We need the frame that closes the top edge of a linear stage's body and stops two pleated dust covers from lifting out. Measure from the body's front end, centreline and top face.

- Body: 100 × 262 mm, corners chamfered 1 mm. Side walls are 2 mm thick, the front wall 8 and the rear wall 20. Over the middle 89 mm both end walls are cut away 2 mm deep for the covers' clamps, from y = 1.5 to 8 and from 242 to 248.5.
- Covers: 95 mm wide, sliding just below the top face.
- The table's skirt, 87.5 mm wide, moves through the frame between y = 19.5 and 230.5, overtravel included.
- The table's edge passes 2.5 mm above the top face.

The frame sees dust and fingers but no working load. 300 a year.

A flat frame with one big opening suits laser cutting at 300 a year. I use 1.5 mm 5052 aluminium, anodised, which leaves 1 mm under the moving table.

The opening is 90 mm wide. It clears the skirt by 1.25 mm a side and still covers 2.5 mm of each edge of the dust covers. It runs from y = 19 to 243, so the skirt's front face keeps 0.5 mm even at the end of overtravel. The opening's corner radius is 1 mm, so the skirt's square corners keep 0.5 mm too. In 2.5 mm radii they would keep only 2.5 − √(1.25² + 2²) = 0.14 mm, which cutting and fitting errors can use up. At the rear the opening leaves 1 mm of the clamp seat in view.

The side walls are too thin to tap, and the clamp seats take the middle of the end walls. That leaves the four corners. One countersunk M2.5 screw sits in each, 3.2 mm from both edges, so that the 5.6 mm countersink keeps a 0.4 mm land. The heads end flush, because the table's edge runs close above.

The model, in FreeCAD:

```python
"""Rim."""

import FreeCAD as App
import Part
from FreeCAD import Vector


def grid(xs, ys):
    return [(x, y) for x in xs for y in ys]


def both(value, about=0):
    return (about - value, about + value)


SUNK_HEAD = {2: (4.48, 1.3), 2.5: (5.6, 1.5), 4: (8.96, 2.5)}  # ISO 10642: head diameter, key
WIDTH = 100
LENGTH = 262
CORNER = 1
RIM_T = 1.5
OPENING_W, OPENING_L, OPENING_R = 90, 224, 1  # the small radius clears the skirt's square corners
RIM_SCREW_EDGE = 3.2
RIM_HOLE_D = 3.6
RIM_SCREWS = grid(both(WIDTH / 2 - RIM_SCREW_EDGE), (RIM_SCREW_EDGE, LENGTH - RIM_SCREW_EDGE))


def top(z, places):
    """Places (x, y) on a face that looks up."""
    return [Vector(x, y, z) for x, y in places]


def upright_edges(shape):
    return [e for e in shape.Edges if e.BoundBox.ZLength > RIM_T / 2]


def hole(place, d, depth, lead_in=0):
    cutter = Part.makeCylinder(d / 2, depth - lead_in, place - Vector(0, 0, depth))
    if lead_in:
        cone = Part.makeCone(d / 2, d / 2 + lead_in, lead_in, place - Vector(0, 0, lead_in))
        cutter = cutter.fuse(cone)
    return cutter


def countersunk(place, size, d, depth):
    return hole(place, d, depth, lead_in=(SUNK_HEAD[size][0] - d) / 2)


rim = Part.makeBox(WIDTH, LENGTH, RIM_T, Vector(-WIDTH / 2, 0, 0))
rim = rim.makeChamfer(CORNER, upright_edges(rim))

opening = Part.makeBox(OPENING_W, OPENING_L, RIM_T,
                       Vector(-OPENING_W / 2, (LENGTH - OPENING_L) / 2, 0))
opening = opening.makeFillet(OPENING_R, upright_edges(opening))
rim = rim.cut(opening)

for place in top(RIM_T, RIM_SCREWS):
    rim = rim.cut(countersunk(place, 2.5, RIM_HOLE_D, RIM_T))

result = rim.removeSplitter()
Part.show(result)
```
